A small robot needs a bridge over its electronics that serves as the carrying handle and holds the power switch up where a hand finds it.

Datum: axle line, x forward, y left, z up, in mm. The deck's underside is at z = 15 and its edges are at y = ±51; the bridge may be fixed there, ahead of x = 28, where the gearbox plates end. The circuit board above reaches out to y = 53, with its top at z = 25. Wires under the bridge rise to z = 63. The tyres reach forward to x = 22. The switch stands on a wedge, about 13 by 10, centred at (40, 14), and needs a level seat with its top at z = 72. A card strap, 24 wide, comes up from behind and is taped under the bridge near (35, 23).

A marshal may snatch it upward with 20 N, and a finger may press the switch down with 40 N. It should weigh only a few grams, since it sits high. One a year.

So high up, weight matters, and a strip of 1.5 mm card would weigh only 7 g. But it wouldn't bear a press on the switch, so I fold the bridge from one laser-cut strip of 1.2 mm aluminium 5052-H32, 26 mm wide, with its edges rounded for the hand.

The feet turn in under the deck and are glued there over 10 mm each, with an M3 screw through each. A lift presses them against the deck instead of peeling them off. The legs lean out to y = 60, passing the board's edge by almost 4 mm, then slope in to a level crown. Its underside is at z = 70.8, which leaves the wires almost 8 mm. In plan the strip is swept, so that it carries the whole wedge and still clears the tyres.

A 20 N snatch at the middle of the 82 mm crown bends it by 20 × 82 / 8 = 205 N mm, or 33 MPa, if its ends are held fast. The legs are the same sheet and give, so it is more, up to 66 MPa on hinged ends. This sheet yields at 160 or more.

The 40 N press rules out card. Even on hinged ends it gives 40 × 82 / 4 = 820 N mm, or 131 MPa, which the aluminium bears. The crown sags by 40 × 82³ / (48 × 70000 × 3.74) = 1.8 mm. In 1.5 mm card the press would reach 84 MPa, when even the snatch's 42 is at or beyond what card bears, and the crown would sag well before. The aluminium weighs about 19 g against the card's 7, and the screws and nuts add 2, which is more than the few grams asked.

The press also pulls the feet down, the left one harder, since the switch stands at y = 14. It gets 40 × (56 + 14) / 112 = 25 N, which would peel glue alone. So an M3 × 6 screw goes up through each foot and the deck into a nut. The leg pulls 10 mm outside the screw and the foot's end bears 5 mm inside it, so the left screw holds 25 × 15 / 5 = 75 N, which is little for M3. The nuts are glued on top of the deck before the board covers them. The deck's designer is asked for two 3.4 mm holes at x = 43.5, y = ±46, where the nuts clear the board's supports, which begin at x = 48.

To go on, the right foot is hooked under the deck first. The left one is then sprung out by 16 mm, past the board and its support, which reaches y = 55. That takes about 11 N, which puts 11 × 57 = 627 N mm on the crown, or 100 MPa, so the strip springs back.

The part in build123d (millimetres):

```python
"""Hoop."""

from build123d import *

DECK_UNDER = 15
NOSE_X = 69.5
HOOP_T = 1.2  # aluminium 5052-H32
CROWN, HOOP_W = 72, 26
HOOP_HALF = [(41, DECK_UNDER - HOOP_T / 2, 0), (56, DECK_UNDER - HOOP_T / 2, 3.5), (60, 41, 3.5), (41, CROWN - HOOP_T / 2, 16)]  # the feet are glued and screwed under the deck
FOOT_SCREW, M3_CLEAR = (43.5, 46), 3.4  # clear of the board's supports; the deck needs the same holes
HOOP_LINE = [(-y, z, r) for y, z, r in HOOP_HALF] + HOOP_HALF[::-1]
HOOP_FRONT = [(68, -61), (52.5, 30), (60, 61)]  # front edge in plan: it sweeps back to where the strap joins


def strip_line(corners):
    """The middle line of a strip that is bent round these corners."""
    with BuildLine() as middle:
        Polyline([corner[:2] for corner in corners])
        for u, z, radius in corners[1:-1]:
            fillet(middle.vertices().sort_by_distance((u, z, 0))[0], radius)
    return middle.wire()


def strip_section(corners, thickness):
    path = strip_line(corners)
    with BuildSketch() as section:
        add(Shell.sweep(path.perpendicular_line(thickness, 0), path).faces())
    return section.sketch


def hoop_plan():
    with BuildSketch() as plan:
        Polygon(*HOOP_FRONT, *[(x - HOOP_W, y) for x, y in HOOP_FRONT[::-1]], align=None)
    return plan.sketch


with BuildPart() as hoop:
    extrude(Plane.YZ * strip_section(HOOP_LINE, HOOP_T), amount=NOSE_X, dir=(1, 0, 0))
    extrude(hoop_plan(), amount=CROWN + HOOP_T, dir=(0, 0, 1), mode=Mode.INTERSECT)
    with Locations([(FOOT_SCREW[0], side * FOOT_SCREW[1], DECK_UNDER - HOOP_T / 2) for side in (-1, 1)]):
        Cylinder(M3_CLEAR / 2, 3 * HOOP_T, mode=Mode.SUBTRACT)  # through the foot only

result = hoop.part
```
